A drone's fuselage is made of two formed ASA shells, 1.5 mm thick, which meet edge to edge along the top. This piece backs a short run of that seam from inside, keeps the two edges level and joins them. Measured forward from the front face of a cross frame, the seam is free until the wing's opening at about 69 mm. Across the seam the shells are nearly flat, dropping 0.3 mm at 12 mm to either side; along it they climb about 2 mm. Someone lifting the 24 kg aircraft here may load the seam by 4 N per mm. It sees sun and heat, and 150 are needed a year.

The strip has to follow a shallow double curve and move with the shells as they warm. I form it from ASA sheet, the same plastic, so heat puts little shear into the glue.

It laps 12 mm onto each shell, 24 mm in all. At 4 N per mm the glue carries 4 / 12 = 0.33 MPa. The strip is 1.5 mm thick, like the shells, and sees 4 / 1.5 = 2.7 MPa in plain tension. Its middle lies 1.5 + 0.15 = 1.65 mm below the shells' middle, so the pull also bends it, by up to 4 x 1.65 = 6.6 N mm per mm, or 6 x 6.6 / 1.5² = 17.6 MPa. Together that is about 20 MPa, half of the 40 MPa or so that ASA bears at room temperature; in the heat the margin is smaller.

Its outer face follows the shells' inner faces with 0.15 mm left for glue. It is 62 mm long. That leaves 2 mm to the frame and about 5 mm to the wing's opening, so its ends need no fitting. The sheet starts at 1.8 mm to allow for thinning as it is drawn.

The part in CadQuery (millimetres):

```python
"""Crown strip B.

x runs forward from the fuselage's rear end, so the cross frame's front face is at x = 204; z is up.
"""

import math
import cadquery as cq

GLUE = 0.15  # bond line between a skin and its frame
HULL_WALL = 1.5
HULL = [  # x, half width, bottom, top, chine height, fullness above, fullness below, lean at the chine
    (0, 40, -59, 32, -13, 2.3, 2.4, 0),
    (48, 51, -81, 36, -13, 2.3, 2.5, 0),
    (112, 64, -106, 41, -13, 2.3, 2.6, 0),
    (175, 76, -125, 45, -13, 2.3, 2.7, 0.02),
    (240, 86, -138, 47, -13, 2.4, 2.8, 0.03),
    (300, 93, -148, 50, -13, 2.5, 2.9, 0.04),
    (400, 101, -156, 58, -14, 2.6, 2.9, 0.04),
    (555, 106, -162, 65, -15, 2.6, 2.9, 0.04),
    (670, 106, -165, 68, -17, 2.4, 2.9, 0.04),
    (750, 106, -167, 72, -18, 2.3, 2.9, 0.04),
    (815, 105, -168, 77, -20, 2.2, 2.9, 0.05),
    (875, 102, -169, 78, -24, 2.2, 2.9, 0.06),
    (943, 96, -168, 69, -30, 2.2, 2.9, 0.08),
    (1007, 86, -165, 52, -37, 2.2, 2.8, 0.1),
    (1070, 71, -156, 25, -46, 2.2, 2.6, 0.14),
    (1127, 51, -138, -10, -59, 2.1, 2.4, 0.18),
    (1166, 29, -117, -40, -72, 2, 2.2, 0.16),
    (1183, 16, -103, -61, -80, 2, 2.1, 0.08),
    (1192, 8, -93, -77, -85, 2, 2, 0),
]
KEEL_DRAFT = 0.05  # the belly rises from its seam, so that each half leaves its tool
HULL = [(*row, KEEL_DRAFT) for row in HULL]
HULL_LAP, HULL_STRIP_T = 12, 1.5  # each half laps so far on the strips behind its seams
CROWN_STRIPS = ((9, 198), (206, 268), (618, 672))


def row_at(rows, x):
    """A table's sizes at x, on curves that pass through its rows and never overshoot them."""
    k = min(max(sum(r[0] <= x for r in rows) - 1, 0), len(rows) - 2)
    step = rows[k + 1][0] - rows[k][0]
    t = (x - rows[k][0]) / step

    def rate(j, i):
        return (rows[j + 1][i] - rows[j][i]) / (rows[j + 1][0] - rows[j][0])

    def slope(j, i):
        p, q = rate(max(j - 1, 0), i), rate(min(j, len(rows) - 2), i)
        return 2 * p * q / (p + q) if p * q > 0 else 0

    if not 0 <= t <= 1:
        return [rows[k][i] + rate(k, i) * t * step for i in range(1, 5)] + list(rows[0 if t < 0 else -1][5:])
    return [
        (1 + 2 * t) * (1 - t) ** 2 * rows[k][i] + t * t * (3 - 2 * t) * rows[k + 1][i]
        + step * t * (1 - t) * ((1 - t) * slope(k, i) - t * slope(k + 1, i))
        for i in range(1, len(rows[0]))
    ]


def station(rows, x, inset=0):
    """The section at x, that far under the outer surface."""
    if not inset:
        return row_at(rows, x)
    near = [(row_at(rows, x + inset * math.sin(a)), inset * math.cos(a)) for a in (k * math.pi / 24 for k in range(-11, 12))]
    return [min(r[0] - d for r, d in near), max(r[1] + d for r, d in near), min(r[2] - d for r, d in near), *row_at(rows, x)[3:]]


def quarter(section, up, count=10):
    """Points (y, z) from the chine to the crown or the keel."""
    half, bottom, top, mid, above, below, lean, *keel = section
    power, end, draft = (above, top, 0) if up else (below, bottom, sum(keel))
    points = []
    for k in range(count + 1):
        c, s = abs(math.cos(k * math.pi / 2 / count)), math.sin(k * math.pi / 2 / count)
        r = (c**power + s**power) ** (-1 / power)
        points.append((half * r * c * (1 - lean * r * s), mid + (end - mid + draft * half * r * c) * r * s))
    return points


def skin_height(rows, x, y, up, inset):
    """The crown's or the keel's z, at y from the middle."""
    side = quarter(station(rows, x, inset), up, 120)[::-1]
    k = min(max(sum(p[0] <= abs(y) for p in side), 1), len(side) - 1)
    (y0, z0), (y1, z1) = side[k - 1 : k + 1]
    return z0 + (z1 - z0) * (abs(y) - y0) / (y1 - y0)


INSIDE = HULL_WALL + GLUE


def hull_strip(first, last, up):
    """Bonded behind the seam along the crown or the keel."""
    ys, sections = [HULL_LAP * k / 3 for k in range(-3, 4)], []
    knots = [0, 1, 2, 3]
    for x in (first + (last - first) * k / 8 for k in range(9)):
        outer, inner = ([(y, skin_height(HULL, x, y, up, inset)) for y in ys] for inset in (INSIDE, INSIDE + HULL_STRIP_T))
        sections.append(
            cq.Workplane("YZ", origin=(x, 0, 0))
            .spline(outer[:4], parameters=knots)
            .spline(outer[3:], parameters=knots)
            .lineTo(*inner[-1])
            .spline(inner[:2:-1], parameters=knots)
            .spline(inner[3::-1], parameters=knots)
            .close()
            .val()
        )
    return cq.Workplane(obj=cq.Solid.makeLoft(sections))


result = hull_strip(*CROWN_STRIPS[1], True)
```
